The hand grip of a small mill's crank is a plain steel tube, 16 mm outside, 12.5 mm bore and 85 mm long. It needs an axle to spin on, greased, that also keeps it from sliding off. The axle is fixed to a steel arm 10 mm thick, through an 8.4 mm hole whose edge is broken to 9 mm. Measure from the arm's outer face, where the grip begins. A standard M8 nut, 6.8 mm high, goes on the inner face, and there is 39 mm free behind that face.

A hand pushes sideways with up to 150 N, usually at mid-grip but sometimes at the very end. The joint must not work loose as the load goes round with every turn. The axle has to be held still while the nut is tightened to 12 N m. Damp rooms, sweaty hands; 2,000 pieces a year.

A load that goes round will loosen a joint that opens, so the axle has a shoulder that the nut draws hard against the arm. At 12 N m an M8 nut pulls about 7.5 kN. On the 57 mm² of shoulder that is 130 MPa. A 150 N push at mid-grip takes off 47 MPa, and one at the far end 95 MPa, so the joint stays shut.

The shank is 12.4 mm across and 85.4 mm long, which gives the grip 0.1 mm of play and 0.4 mm of float. A 16 mm cap, 3 mm thick and rounded, keeps the grip on.

The stud is 19 mm long and stands 2.2 mm out of the nut. A 4 mm hexagon socket in its end takes a key while the nut is turned, so the cap stays smooth for the hand.

It is turned from C45 bar and zinc-plated.

The model, in FreeCAD:

```python
"""Axle bolt. The grip's axle, with its shoulder at z = 0: cap and shank above, the stud below."""

import math

import FreeCAD as App
import Part
from FreeCAD import Vector

BREAK = 0.3
CENTRE_ANGLE = 60
GRIP_D, GRIP_L, CAP_T, CAP_EDGE = 16, 85, 3, 0.8  # the axle's head caps the grip
GRIP_BORE, GRIP_PLAY, GRIP_FLOAT = 12.5, 0.1, 0.2  # it spins, greased, on the axle's plain shank
AXLE_M = 8
STUD_L = 19
STUD_EDGE = 0.8
STUD_KEY, STUD_MOUTH, STUD_HOLE_DEPTH = 4, 5.2, 6  # a hexagon socket holds the axle while the nut is tightened

shank_l = GRIP_L + 2 * GRIP_FLOAT
shank = Part.makeCylinder((GRIP_BORE - GRIP_PLAY) / 2, shank_l)

cap = Part.makeCylinder(GRIP_D / 2, CAP_T, Vector(0, 0, shank_l))
cap_mid = shank_l + CAP_T / 2
cap = cap.makeFillet(CAP_EDGE, [e for e in cap.Edges if e.BoundBox.ZMin > cap_mid])
cap = cap.makeChamfer(BREAK, [e for e in cap.Edges if e.BoundBox.ZMax < cap_mid])

stud_end = Vector(0, 0, -STUD_L)
stud = Part.makeCylinder(AXLE_M / 2, STUD_L, stud_end)
stud = stud.makeChamfer(STUD_EDGE, [e for e in stud.Edges if e.BoundBox.ZMax < -STUD_L / 2])

socket_r = STUD_KEY / math.cos(math.radians(30)) / 2
corners = [
    Vector(socket_r * math.cos(math.radians(60 * i)), socket_r * math.sin(math.radians(60 * i)), -STUD_L)
    for i in range(6)
]
socket = Part.Face(Part.makePolygon(corners + corners[:1])).extrude(Vector(0, 0, STUD_KEY))

hole = Part.makeCylinder(STUD_KEY / 2, STUD_HOLE_DEPTH, stud_end)
mouth_h = STUD_MOUTH / 2 / math.tan(math.radians(CENTRE_ANGLE / 2))
mouth = Part.makeCone(STUD_MOUTH / 2, 0, mouth_h, stud_end)

axle = shank.fuse(cap).fuse(stud).cut(hole.fuse(mouth)).cut(socket).removeSplitter()

result = axle
Part.show(result)
```
